We need the panel half of a lift-off hinge for a control panel in a damp outdoor cabinet, 4,000 a year. It turns on a fixed upright pin of 3.2 mm.

Take the midpoint between its two M4 fixing screws as datum. The screws are 19 mm apart, parallel to the pin, in a flat steel flange. The pin axis lies 11.5 mm from the screw line towards the panel's front, and 2.9 mm out from the flange. The flange is flat for 9 mm behind the screw line, 10 mm in front of it and 19.5 mm to either side of the datum.

In the worst case the pin pulls 100 N straight away from the flange, and 140 N acts along the pin.

The leaf must hold a pin clear of a flange, in damp, with no separate barrel to join on. One piece of 1.2 mm stainless 304, laser cut and curled, does that and needs no plating in the bore.

The curl has a 3.4 mm bore, 0.2 mm over the pin. Half the bore plus the sheet is 2.9 mm, which puts the axis where it is wanted. The inside radius of 1.7 mm stays above one sheet thickness.

The plate is 38 x 14 mm with two 4.5 mm holes, which let the two hinges be lined up before tightening. The weakest section is the screw line, where 29 mm of width remains: 100 x 11.5 / (29 x 1.2² / 6) = 165 MPa, below the yield of about 210. At 1.0 mm it would be 238. The 140 N along the pin acts 2.3 mm off the sheet's middle and twists the barrel's root by 35 MPa.

The part in OpenSCAD (millimetres):

```openscad
// Hinge leaf.

$fn = 96;

M4_CLEAR = 4.5;
HINGE_SCREW_PITCH = 19;
LEAF_T = 1.2;
LEAF_L = 38;
LEAF_H = 14;
BARREL_L = 19;
BARREL_BORE = 3.4;
BARREL_RISE = 11.5;
CURL = 295;

CURL_STEP = 2.5;  // degrees per facet
eps = 0.01;

// Points around the barrel axis, from the tab up and over.
function curl_arc(r, angles) = [
    for (a = angles)
        [LEAF_T + BARREL_BORE / 2 - r * cos(a), BARREL_RISE + r * sin(a)]
];

// Side profile of the tab and the barrel it curls into.
module barrel_profile() {
    polygon(concat(
        [[0, 0]],
        curl_arc(BARREL_BORE / 2 + LEAF_T, [0 : CURL_STEP : CURL]),
        curl_arc(BARREL_BORE / 2, [for (a = [0 : CURL_STEP : CURL]) CURL - a]),
        [[LEAF_T, 0]]
    ));
}

module leaf() {
    difference() {
        union() {
            translate([0, -LEAF_L / 2, -LEAF_H / 2])
                cube([LEAF_T, LEAF_L, LEAF_H]);
            rotate([90, 0, 0])
                linear_extrude(height = BARREL_L, center = true)
                    barrel_profile();
        }
        for (side = [-1, 1])
            translate([-eps, side * HINGE_SCREW_PITCH / 2, 0])
                rotate([0, 90, 0])
                    cylinder(d = M4_CLEAR, h = LEAF_T + 2 * eps);
    }
}

leaf();
```
